Under a spraying drone's frame, this piece holds the top of a landing leg, a 26 mm tube. Take x outward from the aircraft's middle, z up from the frame's flat underside, and y to complete a right-handed set, in mm. The leg's axis meets the underside at (312, -191). From there it runs down and outward, raked 14° within a plane that itself leans 10° sideways; the tube ends 16 below that point along the axis and has a 5.3 cross hole at 52, square to the axis in that leaning plane, and the frame offers M6 threads at (266, -195), (288, -195), (326, -160) and (350, -166). A hard landing pushes up with 1,470 N at the foot, 100 to the side of that point, in mud and pesticide, and 6,000 pieces are needed a year.

A compound angle, a flat flange and a round socket in one piece suit pressure die casting in A380 at 6,000 a year. Milling each from a block would waste most of it. A380 holds 3 to 4% copper and corrodes in wet mud and pesticide, so the piece is painted.

The landing puts 1,470 N x 0.100 m = 147 N m on the joint. The socket reaches 72 mm down the axis and so grips 56 mm of tube, which keeps the force at each end of the grip near 2.6 kN. The tube's end bears on a 4 mm web, so the cross screw doesn't carry the landing.

The flange is 5 mm thick and spreads over all four threads. A rib ties it to the barrel. The cross boss meets the flange 4.85 mm from the middle of the screw at (288, -195), and an M6 cap head needs 5 mm, so the head would foul the boss by 0.15 mm. That hole gets an 11 mm spot face, which takes up to 0.65 mm off the boss and leaves the head 0.5 mm of room. It goes 0.2 mm into the flange, so that no ledge of the boss is left under the head. The die draws along the leg's axis with 0.8° of draft, and the tapered core's hole is then bored to 26.1 mm for the tube. One side of the cross boss is countersunk and the other is tapped M5, so no loose nut is needed.

The model, in FreeCAD:

```python
"""Left leg socket. The origin is where the leg's axis meets the frame's underside; z runs up the leg, and x lies in the leg's leaning plane."""

import math
import FreeCAD as App
import Part
from FreeCAD import Vector

FRAME_Z = 547
BEAM_Y = 195
BEAM_W = 30
SPIGOT_X = (238, 266, 288)
LEG_BOLTS = [(326, 160), (350, 166)]
SKID_D = 26
SKID_Y = 285
SKID_LEAN = 10
LEG_RAKE = 14
SKID_TOE = 447
LEG_TOP = 524
PAD_T = 2.5
SOCKET_DEPTH, SOCKET_FLANGE, SOCKET_BOLT, SOCKET_EDGE = 72, 5, -52, BEAM_Y + BEAM_W / 2
PITCH = {2.5: 0.45, 3: 0.5, 4: 0.7, 5: 0.8, 6: 1, 8: 1.25, 10: 1.5, 12: 1.75}
X, Y, Z = Vector(1, 0, 0), Vector(0, 1, 0), Vector(0, 0, 1)


def tan(degrees):
    return math.tan(math.radians(degrees))


def rect(x0, x1, y0, y1, r=0):
    return [(x0, y0, r), (x1, y0, r), (x1, y1, r), (x0, y1, r)]


def outline(points, z=0, inset=0):
    """The closed wire through (x, y, corner radius), moved inward by inset."""
    at = [Vector(p[0], p[1], z) for p in points]
    turn = math.copysign(1, sum(a.cross(b).z for a, b in zip(at, at[1:] + at[:1])))
    corners = []
    for k, p in enumerate(at):
        a, b = (p - at[k - 1]).normalize(), (at[(k + 1) % len(at)] - p).normalize()
        p = p + Vector(-a.y - b.y, a.x + b.x, 0) * (turn * inset / (1 + a.dot(b)))
        if not points[k][2]:
            corners.append([p])
            continue
        r, half = max(points[k][2] - inset * turn * math.copysign(1, a.cross(b).z), 0.3), math.acos(a.dot(b)) / 2
        corners.append([p - a * (r * math.tan(half)), p + (b - a).normalize() * (r / math.cos(half) - r), p + b * (r * math.tan(half))])
    edges = []
    for corner, following in zip(corners, corners[1:] + corners[:1]):
        if len(corner) == 3:
            edges.append(Part.Arc(*corner).toShape())
        if (following[0] - corner[-1]).Length > 1e-5:
            edges.append(Part.LineSegment(corner[-1], following[0]).toShape())
    return Part.Wire(edges)


def slab(points, z0, z1, draft):
    """An outline at z0, extruded to z1 and narrowing by draft."""
    return Part.makeLoft([outline(points, z0), outline(points, z1, abs(z1 - z0) * tan(draft))], True, True)


def post(x, y, d, z0, z1, draft=0):
    """A round boss or pin of diameter d at z0, narrowing toward z1."""
    foot, along, height = Vector(x, y, z0), Vector(0, 0, z1 - z0), abs(z1 - z0)
    if draft:
        shape = Part.makeCone(d / 2, d / 2 - height * tan(draft), height, foot, along)
    else:
        shape = Part.makeCylinder(d / 2, height, foot, along)
    # The seam is turned away from the cross bolt
    shape.rotate(foot, Z, 53)
    return shape


def below(shape, plane):
    """The part of the shape on the plane's negative side."""
    half_space = Part.makeBox(1000, 1000, 500, Vector(-500, -500, -500))
    return shape.common(half_space.transformed(plane.toMatrix()))


def hole(at, along, d, depth, **more):
    """A drilled hole; depth is that of its full diameter. more: countersink."""
    return dict(at=Vector(at), along=Vector(along).normalize(), d=d, depth=depth, **more)


def tapped(at, along, size, length, **more):
    return hole(at, along, round(size - PITCH[size], 2), length + 3 * PITCH[size], tap=size, tap_depth=length, **more)


def drill(piece, holes):
    """Takes the holes out of the piece."""
    tools = []
    for h in holes:
        r, depth = h["d"] / 2, h["depth"]
        wide, length = h.get("tap", h["d"]) / 2, h.get("tap_depth", depth - 0.5)
        mouth = max(h.get("countersink", 0) / 2, wide)
        points = [(0, -1.5), (mouth, -1.5), *([(mouth, 0), (wide, mouth - wide)] if mouth > wide else []), *([(wide, length), (r, length)] if wide > r else []), (r, depth), (0, depth + 0.6 * r)]
        half_section = Part.Face(Part.makePolygon([Vector(0, a, b) for a, b in points + points[:1]]))
        tool = half_section.revolve(Vector(0, 0, 0), Z, 360)
        tools.append(tool.transformed(App.Placement(h["at"], App.Rotation(Z, h["along"])).toMatrix()))
    return piece.cut(tools)


def skid_frame(side):
    return App.Placement(Vector(0, side * SKID_Y, SKID_D / 2 + PAD_T), App.Rotation(X, side * SKID_LEAN))


def on_leg(end, height):
    return Vector(end * (SKID_TOE - height * tan(LEG_RAKE)), 0, height)


def leg_frame(end, side, height):
    """z runs up the leg, and x lies in the leg's leaning plane."""
    return skid_frame(side) * App.Placement(on_leg(end, height), App.Rotation(Y, -end * LEG_RAKE))


SOCKET_HEIGHT = (FRAME_Z - SKID_D / 2 - PAD_T) / math.cos(math.radians(SKID_LEAN))


def socket_plane(hand):
    """The frame's underside as the socket sees it, with x and y from the aircraft's middle."""
    return leg_frame(1, hand, SOCKET_HEIGHT).inverse() * App.Placement(Vector(0, 0, FRAME_Z), App.Rotation())


SOCKET_BORE, LEG_SEAT = SKID_D + 0.1, (LEG_TOP - SOCKET_HEIGHT) / math.cos(math.radians(LEG_RAKE))
SOCKET_BOLTS = [(x, BEAM_Y) for x in SPIGOT_X[1:]] + LEG_BOLTS
SPOT_FACE = (11, 0.2)  # its diameter and its depth in the flange, for the screw head beside the cross boss


def leg_socket_casting(hand):
    at = socket_plane(hand)
    plan = [(x, hand * y, r) for x, y, r in ((256, SOCKET_EDGE, 6), (256, 186, 6), (318, 149, 8), (362, 155, 8), (362, 176, 6), (334, SOCKET_EDGE, 10))]
    drop = Vector(0, 0, -SOCKET_FLANGE / at.Rotation.multVec(Z).z)
    top = outline(plan).transformed(at.toMatrix())
    bottom = outline(plan, inset=0.07).transformed(at.toMatrix()).translated(drop)
    flange = Part.makeLoft([top, bottom], True, True)

    barrel = post(0, 0, SKID_D + 9.5, 10, -SOCKET_DEPTH, 0.8)
    boss = slab(rect(-20.5, 20.5, -6, 6, 3), 10, SOCKET_BOLT - 8, 0.8)
    rib = slab(rect(10, 25, -2.2, 2.2), 12, -44, 0.8)
    rib = below(rib, App.Placement(Vector(16, 0, -44), App.Rotation(Z, Vector(36, 0, -9))))
    rib.rotate(Vector(0, 0, 0), Z, -hand * 128)
    barrel = barrel.fuse([boss, rib])
    barrel = below(barrel, at * App.Placement(Vector(0, 0, -1), App.Rotation()))

    return flange.fuse(barrel).removeSplitter().cut([
        post(0, 0, SOCKET_BORE - 1.7, LEG_SEAT, -SOCKET_DEPTH - 1, -0.7),
        post(0, 0, SOCKET_BORE + 1.4, -SOCKET_DEPTH, 2.5 - SOCKET_DEPTH, 30),
        post(0, 0, SKID_D - 1, LEG_SEAT + 4, 12, -2),
    ])


def leg_socket_holes(hand):
    at = socket_plane(hand)
    down = at.Rotation.multVec(Vector(0, 0, -1))
    return [hole(at.multVec(Vector(x, hand * y, 0)), down, 6.6, SOCKET_FLANGE + 0.5) for x, y in SOCKET_BOLTS] + \
        [hole((19.6, 0, SOCKET_BOLT), (-1, 0, 0), 5.3, 10, countersink=11.2), tapped((-19.6, 0, SOCKET_BOLT), (1, 0, 0), 5, 9)]


hand = -1

socket = leg_socket_casting(hand)
socket = socket.cut(post(0, 0, SOCKET_BORE, LEG_SEAT, -SOCKET_DEPTH))
(x, y), (d, depth) = SOCKET_BOLTS[1], SPOT_FACE
spot_face = post(x, hand * y, d, depth - SOCKET_FLANGE, -SOCKET_FLANGE - 8)
socket = socket.cut(spot_face.transformed(socket_plane(hand).toMatrix()))
socket = drill(socket, leg_socket_holes(hand))

result = socket.removeSplitter()
Part.show(result)
```
